- 6000 a year are needed.
- Purpose: holds the fixed axle of a hub-motor wheel under a steel rocker, against turning and sliding.
- Datum: the axle's axis, at the middle of its flats.
- Axle: 15 mm diameter, with horizontal flats above and below, 13 mm apart, between shoulders 28.3 mm apart. The shoulders must place the wheel.
- Rocker: flat underside 15 mm above the axis, with four 6.6 mm holes, 11 mm apart along the axle and 30 mm across it.
- A steel plate closes the joint from below. It bears on the lower flat and has M6 threads in the same pattern.
- Loads: 333 N upward at the wheel, 59 mm from the datum along the axle; motor torque of 12 N m at peak.

This is a block with a slot that drops over the axle. Its height follows from the neighbours: 15 mm up to the rocker and 6.4 mm down, 21.4 mm in all. The lower flat thus stands 0.1 mm proud, and the plate presses on the axle before it meets the block.

The slot is 15.1 mm wide and 12.9 mm deep, which leaves 8.5 mm of metal above it. A length of 28 mm fits between the shoulders with 0.3 mm of play. The 48 mm width leaves 5.7 mm outside the four 6.6 mm screw holes.

Four M6 screws at about 5 kN each press on 28 × 7.5 mm of flat with some 95 MPa, which 6061-T6 bears well. The slot runs straight through, so a piece sawn from flat bar is slotted and drilled in one set-up.

CAD program (build123d, mm):

```python
"""Axle clamp, drawn upside down: the slot's mouth is on top, at z = 0, and the axle's axis lies along x at z = -6.4."""

from build123d import *

TYRE_D = 140
AXLE_Z = TYRE_D / 2
CASTOR_H = 85
AXLE_FLATS = 13
ARM_Z = CASTOR_H
CLAMP_GAP = 0.1
CLAMP_SLOT = 15.1
CLAMP_SCREWS = [(x, y) for x in (-5.5, 5.5) for y in (-15, 15)]
CLAMP = (28, 48, ARM_Z - AXLE_Z + AXLE_FLATS / 2 - CLAMP_GAP)
CLEAR = {3: 3.4, 4: 4.5, 5: 5.5, 6: 6.6, 8: 9}  # ISO 273 medium
UP = (0, 0, 1)
HANGING = (Align.CENTER, Align.CENTER, Align.MAX)
CUT = Mode.SUBTRACT


def seat(point, out, x_dir=None):
    """A place on a face, with z pointing out of it."""
    return Plane(origin=point, x_dir=x_dir, z_dir=out).location


def level(points, z, out=UP):
    return [seat((x, y, z), out) for x, y in points]


def lifted(places, by):
    return [place * Pos(0, 0, by) for place in places]


def drill(places, d, depth, above=0):
    with Locations(*lifted(places, above)):
        Cylinder(d / 2, depth + above, align=HANGING, mode=CUT)


with BuildPart() as clamp:
    Box(*CLAMP, align=HANGING)
    Box(CLAMP[0], CLAMP_SLOT, AXLE_FLATS - CLAMP_GAP, align=HANGING, mode=CUT)
    drill(level(CLAMP_SCREWS, 0), CLEAR[6], CLAMP[2])

result = clamp.part
```
